This wall closes the front of a crane's welded head, whose side walls meet it with their outer faces at ±136 mm from the centreline and whose side covers end at ±208 mm. It stops a sliding axle through two 40 mm buffers with M10 studs, at ±184 mm and 355 mm above the floor plate, each hit with up to 4.2 kN; it also holds a control socket (36 mm body, four M4 screws on a 48 mm square) at +30 mm, 152 high, and a cable clip's M5 screw at −5 mm, 248 high. A tubular link 40 mm wide moves through its middle, no lower than 333 mm, people can touch its edges, and 200 are made a year.

The buffers lie outside the side walls, so the plate has to reach past them. I make it 416 mm wide, which also closes the ends of both cover spaces, and 430 mm high.

It is laser-cut from 12 mm S355, for welding and for threads cut straight into the plate. Each buffer pushes 48 mm outside a side wall: 4.2 kN × 48 mm is 202 N·m. Spread at 45° from the buffer's rim, this bends a strip about 136 mm high, with 62 MPa.

The notch for the link starts at 305 mm, 28 mm under its lowest pass, and is open at the top. A notch from 325 mm would clear the link too, but its 8 mm can crush a finger laid on the notch's lower edge, which needs a gap of 25 mm. Its 164 mm width is more than the link needs. The socket gets a 37 mm hole, 1 mm over its body. Outer corners are rounded to 4 mm, and the outline is broken by 0.3 mm on both faces for the hand. The two corners where the notch meets the top edge are rounded to 4 mm too: left square, they would keep a sharp edge through the plate's thickness.

CAD program (CadQuery, mm):

```python
"""Front wall, drawn lying flat: X across from the centreline, Y up from the floor plate, Z toward the front of the head."""

import cadquery as cq

AXLE_H = 355
EDGE_BREAK = 0.3  # on the cut edges that lie open to the hand
PLATE_T = 12
WALL_H, FRONT_H, HEAD_HALF = 552, 430, 208
NOTCH_HALF, NOTCH_R, FRONT_NOTCH_H = 82, 15, 305  # FRONT_NOTCH_H leaves room for a finger under the link
FRONT_BUFFER_Y = 184
SOCKET_Y, SOCKET_H, SOCKET_D, SOCKET_PITCH = 30, 152, 36, 48
CLIP_Y, CLIP_H = -5, 248
SOCKET_SCREWS = [(SOCKET_Y + a * SOCKET_PITCH / 2, SOCKET_H + b * SOCKET_PITCH / 2) for a in (1, -1) for b in (1, -1)]


def break_outline(plate):
    """Breaks the outline of the plate, which has no holes yet, on both of its faces."""
    return plate.faces("<Z or >Z").edges().chamfer(EDGE_BREAK)


def notch(bottom):
    """The opening in a cross wall that the links swing through."""
    return (
        cq.Workplane("XY")
        .box(2 * NOTCH_HALF, WALL_H, PLATE_T, centered=(True, False, False))
        .edges("|Z")
        .fillet(NOTCH_R)
        .translate((0, bottom, 0))
    )


wall = (
    cq.Workplane("XY")
    .box(2 * HEAD_HALF, FRONT_H, PLATE_T, centered=(True, False, False))
    .cut(notch(FRONT_NOTCH_H))
    .edges("|Z")
    .edges("<Y or >Y")
    .fillet(4)  # the top row has the notch's two corners as well
)
wall = (
    break_outline(wall)
    .faces(">Z")
    .workplane(origin=(0, 0, 0))
    .pushPoints([(s * FRONT_BUFFER_Y, AXLE_H) for s in (1, -1)])
    .hole(10)
    .pushPoints([(SOCKET_Y, SOCKET_H)])
    .hole(SOCKET_D + 1)
    .pushPoints(SOCKET_SCREWS)
    .hole(4)
    .pushPoints([(CLIP_Y, CLIP_H)])
    .hole(5)
)

result = wall
```
